A robot's brush roller is a hollow ABS core that the owner pulls off its drive to clear hair. This plug closes the core's driven end and takes the torque.

Measured along the axis from the core's end face, outward positive:
- Core: 19 mm outside; bore 12.6 mm at the face, narrowing 0.5° a side.
- Drive: a hexagon from +2.2 to −3.8 mm, 5 mm across flats at its root (+2.2 mm), narrowing 0.6° a side. It must slide in by hand.
- Fixed bearing bush: face at +2.4 mm; no rubbing.
- Torque: 0.045 N·m in use, 0.23 N·m in a jam, at up to 1,300 rpm.
- Dust must not enter the core.
- The plug is never taken out again.
- Yearly need: 50,000.

Since the joint is permanent, the plug is ABS like the core and is welded in by ultrasound. That needs no screw in a 12.6 mm bore. A flat flange would meet the core on 159 mm², too broad to melt soon and evenly, so an energy director stands under it: a ridge 0.3 mm high with a 90° tip, in a ring 16 mm across.

Its spigot is 12.5 mm across, 7 mm long, and tapers 0.5° like the bore, so it centres within 0.05 mm as it goes home. At 12.58 mm, a spigot moulded 0.05 mm too wide would wedge 0.03 / (2 × tan 0.5°) = 1.7 mm short of home, and the ridge wouldn't touch the core. A 19 mm flange, 2 mm thick, stops it on the core's face and leaves 0.4 mm to the bush, less about 0.03 mm of melt.

The hexagonal socket is 5.2 mm across flats at its mouth and tapers like the drive, which gives 0.1 mm a side for pushing the roller on. It is 7 mm deep: the drive engages over 5.8 mm, and 1.2 mm stays free past its tip. In a jam the drive turns about 4° in this play, until its six corners press on the socket's flats, 1.25 mm from their middles. Each carries 0.23 / (6 × 0.00125) = 31 N.

The last 2 mm of the spigot are solid and keep dust out. The piece is moulded, parted under its flange.

CAD program (build123d, mm):

```python
"""Roller drive plug."""

import math
from build123d import *

WALL = 2
DRAFT = 0.6  # degrees
CORE_R = 9.5
HEX_AF = 5
WELD_RIDGE, WELD_R = 0.3, 8  # energy director: its height, and the radius of its 90 degree tip


def polar(radius, angle, centre=(0, 0)):
    return (centre[0] + radius * math.cos(math.radians(angle)), centre[1] + radius * math.sin(math.radians(angle)))


def discs(places, d):
    with BuildSketch() as sketch:
        with Locations(*places):
            Circle(d / 2)
    return sketch.sketch


def disc(d, at=(0, 0)):
    return discs([at], d)


def outline(*points):
    area = sum(a[0] * b[1] - a[1] * b[0] for a, b in zip(points, points[1:] + points[:1]))
    with BuildSketch() as sketch:
        Polygon(*(points if area > 0 else points[::-1]), align=None)
    return sketch.sketch


def hexagon(flats):
    return outline(*[polar(flats / math.sqrt(3), 60 * k) for k in range(6)])


def drafted(sketch, z0, z1, draft=DRAFT, on=Plane.XY):
    """The sketch, laid at z0 and drawn out to z1; it narrows on the way, or widens if the draft is negative."""
    solids = []
    for face in sketch.faces():
        solid = Solid.extrude(face.moved(Pos(0, 0, z0)), (0, 0, z1 - z0))
        if draft:
            solid = solid.draft([f for f in solid.faces() if abs(f.normal_at().Z) < 0.5], Plane((0, 0, z0), z_dir=(0, 0, z1 - z0)), draft)
        solids.append(solid.moved(on.location))
    return solids[0] if len(solids) == 1 else Part(solids)


def pad(sketch, z0, z1, draft=DRAFT, on=Plane.XY):
    add(drafted(sketch, z0, z1, draft, on))


def pocket(sketch, z0, z1, draft=DRAFT, on=Plane.XY):
    add(drafted(sketch, z0, z1, draft, on), mode=Mode.SUBTRACT)


with BuildPart() as plug:
    pad(disc(2 * CORE_R), 0, WALL)
    pad(disc(12.5), 0, -7, 0.5)  # free in the bore, so that the ridge reaches the core
    add(Solid.revolve(Plane.XZ * outline((WELD_R - WELD_RIDGE, 0), (WELD_R, -WELD_RIDGE), (WELD_R + WELD_RIDGE, 0)).face(), 360, Axis.Z))  # melts into the seam
    pocket(hexagon(HEX_AF + 0.2), WALL, -5)

result = plug.part
```
